A sheet-metal shutter slides up and down in front of the splash wall of our surface grinder. Please design the guide for its side edges, one on the left and one on the right, 400 a year.

The shutter is 2 thick and painted. Its edges lie 250 from the middle of the wall, and its rear face is 32 in front of the wall's face. It hangs from the machine's head, so the guide carries no weight and only keeps it in its plane. It travels 405 at 480 mm/min. At the top of its travel its lower edge is 113 below the wall's top edge, and it must not leave the guide there.

The wall is a 2 mm sheet that can be reached from behind. You have the height from its top edge down to a drip lip 391 below. Sideways, the next sheet starts 270 from the middle. Coolant and grit run over everything, and nobody will grease it.

A painted sheet has to slide in wet grit without grease, so the guide is acetal: it slides dry and hardly swells in coolant. Each one is sawn from bar, 25 x 40 and 370 long, and needs only a milled groove and two tapped holes.

The groove is 3 wide for a sheet of 2, which leaves 0.5 on each face for paint and grit. It is 7.5 deep, and the sheet enters by 7. If the shutter shifts sideways by its 0.5 of play, 6.5 still holds on the far side.

The depth of 40 follows from the shutter's distance to the wall: 31.5 of solid bar behind the groove and a cheek of 5.5 in front.

The guide's top is 3 under the wall's top edge, so the raised shutter keeps 113 - 3 = 110 in the groove.

Two M6 screws come through the wall from behind and hold in 14 of thread, which suits a soft material. The holes end 14.5 short of the groove. The outer side lies 268 from the middle, 2 clear of the next sheet.

The part in FreeCAD (millimetres):

```python
"""Shutter guide, as it stands on the right; turned end for end it is the left one.

x counts from the middle of the wall. The wall's face is at y = 2, and its front looks to -y.
z = 0 is the middle of the guide's length, 188 under the wall's top edge.
"""

import FreeCAD as App
import Part
from FreeCAD import Vector

Y = Vector(0, 1, 0)


def both(size):
    return -size, size


SHEET = 2
SHUTTER_OFF = 30
SHUTTER_HALF = 250
SHUTTER_GUIDE_X, SHUTTER_GUIDE_Y, SHUTTER_GUIDE_L = (SHUTTER_HALF - 7, SHUTTER_HALF + 18), (SHEET - 40, SHEET), 370
SHUTTER_GROOVE = (SHUTTER_GUIDE_X[0], SHUTTER_HALF + 0.5), (-SHUTTER_OFF - SHEET - 0.5, 0.5 - SHUTTER_OFF)
SCREW_D, SCREW_LENGTH = 6, 16


def block(xs, ys, zs):
    return Part.makeBox(xs[1] - xs[0], ys[1] - ys[0], zs[1] - zs[0], Vector(xs[0], ys[0], zs[0]))


def bores(holes):
    """Holes, each given by its mouth, its way in, its diameter and its depth."""
    return [Part.makeCylinder(d / 2, depth, at, way) for at, way, d, depth in holes]


guide = block(SHUTTER_GUIDE_X, SHUTTER_GUIDE_Y, both(SHUTTER_GUIDE_L / 2))
guide = guide.cut(block(*SHUTTER_GROOVE, both(SHUTTER_GUIDE_L / 2)))

# Tapped holes, at the major diameter
mouths = [Vector(sum(SHUTTER_GUIDE_X) / 2, SHUTTER_GUIDE_Y[1], z) for z in both(130)]
guide = guide.cut(bores([(mouth, -Y, SCREW_D, SCREW_LENGTH + SCREW_D / 2 - SHEET) for mouth in mouths]))

result = guide
Part.show(result)
```
